- The front end of a lagged hopper for asphalt at about 150 °C. It closes the tub and helps to stand it on the deck.
- Datum: deck surface, truck's centreline.
- Tub outside: a trough of radius 154 centred 245 up; slopes at 45° from (154, 245) to (1000, 1091); then upright to 1190.
- A fixed drive nose, 100 in diameter, passes through at 245 up; a 114.3 sleeve round it meets the front face.
- Ten 20 mm heater tubes end against its rear face, touching the slopes' undersides.
- Fourteen grid bars meet it at the top edge, 120 apart.
- The subframe rails run 363 left and right, below the deck. The deck here is 5 mm plate, so most of the weight goes to other supports.
- Body walls stand at least 1100 from the middle at the top; the tub must not touch them.
- Little heat may reach the deck.
- 20 a year.

One flat plate can be both wall and stand, so I cut it from 4 mm S235 by laser and weld the tub to it.

The outline follows the tub with a margin of at least 40, which gives the fillet welds a land and backs the ends of the heater tubes. At 1040 from the middle it stays 60 clear of the body walls.

Two legs, each 140 wide, come down over the rails. They are cut from the same plate, so there is no joint to crack as the tub heats and cools. Thin legs also pass little heat: 50 W/m K × 0.14 × 0.004 m² / 0.3 m × 135 K is about 13 W each.

The hole is 102, which leaves 1 mm round the nose. The heater tubes need no holes here; they are welded against the plate and stay closed at this end.

The part in build123d (millimetres):

```python
"""Front hopper end."""

from math import sqrt
from build123d import *

CHASSIS_Y = 400
CHASSIS_TOP = 940
RAIL = (80, 120, 6)  # width, height, wall
BEARER = (80, 160, 5)
MOUNT_SHIM = 3  # chosen at fitting, 1 to 6
RAIL_Y = CHASSIS_Y + MOUNT_SHIM - RAIL[0] / 2
DECK_T = 5
RAIL_TOP = CHASSIS_TOP + RAIL[1]
DECK_UNDER = RAIL_TOP + BEARER[1]
DECK_Z = DECK_UNDER + DECK_T
BODY_H = 1250
END_T = 4
AUGER_Z = 1470
TROUGH_R = 154
WOOL_T = 60
TUB_HALF, TUB_TOP, TUB_EDGE = 1000, BODY_H - WOOL_T, 40  # the tub is lagged all round and touches neither side walls nor roof
CRADLE_RIB = 100
CRADLE_LEG = 140
AUGER_UP = AUGER_Z - DECK_Z
ADAPTER_NOSE = 100


def outline(*corners):
    """A polygon of (x, y) or (x, y, corner radius)."""
    with BuildSketch() as sketch:
        Polygon(*[c[:2] for c in corners], align=None)
        for corner in corners:
            if len(corner) > 2:
                fillet(sketch.vertices().sort_by_distance((*corner[:2], 0))[0], corner[2])
    return sketch.sketch


def symmetric(*half):
    """A polygon from the corners of its half at +x."""
    return outline(*half, *[(-x, *rest) for x, *rest in half[::-1]])


def plate(sketch, thickness, *holes):
    """A flat piece on z = 0; each of holes is (diameter, places)."""
    with BuildPart() as part:
        extrude(sketch, thickness, dir=(0, 0, 1))
        for diameter, places in holes:
            with Locations(*[(*p, thickness) for p in places]):
                Hole(diameter / 2)
    return part.part


def below_slope(y, depth):
    """The point at y that lies depth behind the slope's underside."""
    return y, AUGER_UP + y - TROUGH_R - depth * sqrt(2)


def tub_stand():
    """The tub's outline with a margin round it, filled in, on two legs."""
    inner, outer, belly = RAIL_Y - CRADLE_LEG / 2, RAIL_Y + CRADLE_LEG / 2, AUGER_UP - TROUGH_R - TUB_EDGE
    return symmetric((110, belly, 100), (*below_slope(inner, CRADLE_RIB), 15), (inner, 0), (outer, 0), (*below_slope(outer, CRADLE_RIB), 100),
                     (*below_slope(TUB_HALF + TUB_EDGE, TUB_EDGE), 40), (TUB_HALF + TUB_EDGE, TUB_TOP))


result = plate(tub_stand(), END_T, (ADAPTER_NOSE + 2, [(0, AUGER_UP)]))
```
